A press brake's right side plate is 20 mm thick and C-shaped, and needs reinforcing on its outer face round the throat; its inner face already carries a 15 mm plate there. Measured back from the bend line and up from the floor, the throat runs from 775 to 1,212 mm high and 250 mm deep with R90 corners, and the side plate reaches back to 1,350. The bed's rear face is at 14, the upper jaw's front at 95, and a cylinder mount fills 95 to 125 from 1,665 upward. The cylinder pulls the throat open with 330 kN on the bend line, up to a million times. Two limit switches sit on the outside, each on two M5 screws reaching 8 mm in, at (125, 1,285), (185, 1,315), (125, 1,543) and (185, 1,573). We need 200 a year.

The plain 20 mm plate would see about 80 N/mm² on the throat's straight edge, before the corners concentrate it. I make this plate 15 mm thick as well, so the load stays in the side plate's middle, and the edge falls to about 53 N/mm².

It is laser cut from S355, like a structural plate should be, and welded on. The program draws the throat edge finished, so the laser leaves 4 mm of stock along it. The throat edge is milled together with the side plate afterwards, so no step is left where a crack could start.

The rim follows the load. It starts at the bed, passes 620 mm high under the throat and reaches nearly 400 mm back at the lower corner. Then it tapers upward and ends at 1,800, well above the mount's foot, so the stiffness doesn't stop abruptly at that seam. The four rim corners in between are rounded R60 to R200.

The four M5 threads are 10 mm deep and blind, so they don't reach the side plate. The outer edges get a 0.4 mm chamfer for the paint.

CAD program (build123d, mm):

```python
"""Right throat doubler."""

import math
from build123d import *

THROAT = 250
EDGE_BREAK = 0.4
PLATE_BACK = 14
THROAT_LOW, THROAT_HIGH, THROAT_CORNER, JAW_FRONT = 775, 1212, 90, 95
MOUNT_T = 30
THROAT_DOUBLER_T = 15
THROAT_EDGE = [(THROAT, THROAT_HIGH, THROAT_CORNER), (THROAT, THROAT_LOW, THROAT_CORNER), (PLATE_BACK, THROAT_LOW)]
THROAT_DOUBLER_RIM = [(PLATE_BACK, 690), (180, 620, 60), (310, 620, 60), (400, 720, 80), (330, 1280, 200)]
OUTER_DOUBLER_TIP = (135, 1800)
SWITCH_Y = 115
SWITCH_ZS = (1300, 1558)
SWITCH_HOLES = [(10, -15), (70, 15)]
CYL_Z = 1665
G14, G38, G1, UNF78 = 13.16, 16.66, 33.25, 22.23
PITCH = {3: 0.5, 4: 0.7, 5: 0.8, 6: 1, 8: 1.25, 10: 1.5, 12: 1.75, 16: 2, 20: 2.5, G14: 1.337, G38: 1.337, G1: 2.309, UNF78: 1.814}
CORE = {3: 2.5, 4: 3.3, 5: 4.2, 6: 5, 8: 6.8, 10: 8.5, 12: 10.2, 16: 14, 20: 17.5, G14: 11.8, G38: 15.25, G1: 30.75, UNF78: 20.5}  # tap drills
X = Vector(1, 0, 0)
CUT = Mode.SUBTRACT


def facing(at, way, across=None):
    """A place whose z points along way."""
    return Plane(at, x_dir=across, z_dir=way).location


def both(half):
    return (-half, half)


def rounded_path(points, radii, closed):
    """Straight lines through points, with an arc at each corner that has a radius."""
    ends, arcs = [], []
    for k, (p, r) in enumerate(zip(points, radii)):
        if not r:
            ends.append((p, p))
            arcs.append([])
            continue
        back, on = (points[k - 1] - p).normalized(), (points[(k + 1) % len(points)] - p).normalized()
        half = math.acos(back.dot(on)) / 2
        ends.append((p + back * (r / math.tan(half)), p + on * (r / math.tan(half))))
        arcs.append([Edge.make_three_point_arc(ends[k][0], p + (back + on).normalized() * (r / math.sin(half) - r), ends[k][1])])
    edges = []
    for k in range(len(points) - (not closed)):
        a, b = ends[k][1], ends[(k + 1) % len(points)][0]
        edges += arcs[k] + ([Edge.make_line(a, b)] if (b - a).length > 1e-6 else [])
    return Wire(edges)


def outline(spots):
    """A sketch from corners (u, v) or (u, v, radius)."""
    return Face(rounded_path([Vector(*s[:2]) for s in spots], [s[2] if len(s) > 2 else 0 for s in spots], True))


def prism(plane, spots, span, mode=Mode.ADD):
    extrude(plane.offset(span[0]) * outline(spots), span[1] - span[0], dir=plane.z_dir, mode=mode)


def along_x(spots, span, mode=Mode.ADD):
    """Extrudes a (y, z) outline."""
    prism(Plane.YZ, spots, span, mode)


def bosses(points, way, d, length, mode=Mode.ADD):
    with Locations(*[facing(p, way) for p in points]):
        Cylinder(d / 2, length, align=(Align.CENTER, Align.CENTER, Align.MIN), mode=mode)


def drill(points, way, d, depth):
    bosses(points, way, d, depth, CUT)


def tap(points, way, d, depth):
    """Blind tapped holes; the core hole runs two pitches on."""
    drill(points, way, CORE[d], depth + 2 * PITCH[d])
    drill(points, way, d, depth)


def break_edges(axis, free=lambda at: True):
    """Chamfers the free edges of a plate's two faces; free picks an edge by its middle."""
    sides = faces().sort_by(axis)
    chamfer([edge for side in (sides.first, sides.last) for edge in side.edges() if free(edge @ 0.5)], EDGE_BREAK)


side = 1

back = JAW_FRONT + MOUNT_T
with BuildPart() as part:
    along_x([*THROAT_DOUBLER_RIM, OUTER_DOUBLER_TIP, (back, OUTER_DOUBLER_TIP[1]), (back, CYL_Z), (JAW_FRONT, CYL_Z), (JAW_FRONT, THROAT_HIGH), *THROAT_EDGE],
            both(THROAT_DOUBLER_T / 2))
    break_edges(Axis.X, lambda at: at.X * side > 0)
    if side > 0:
        tap([(THROAT_DOUBLER_T / 2, SWITCH_Y + y, z + dz) for z in SWITCH_ZS for y, dz in SWITCH_HOLES], -X, 5, 10)

result = part.part
```
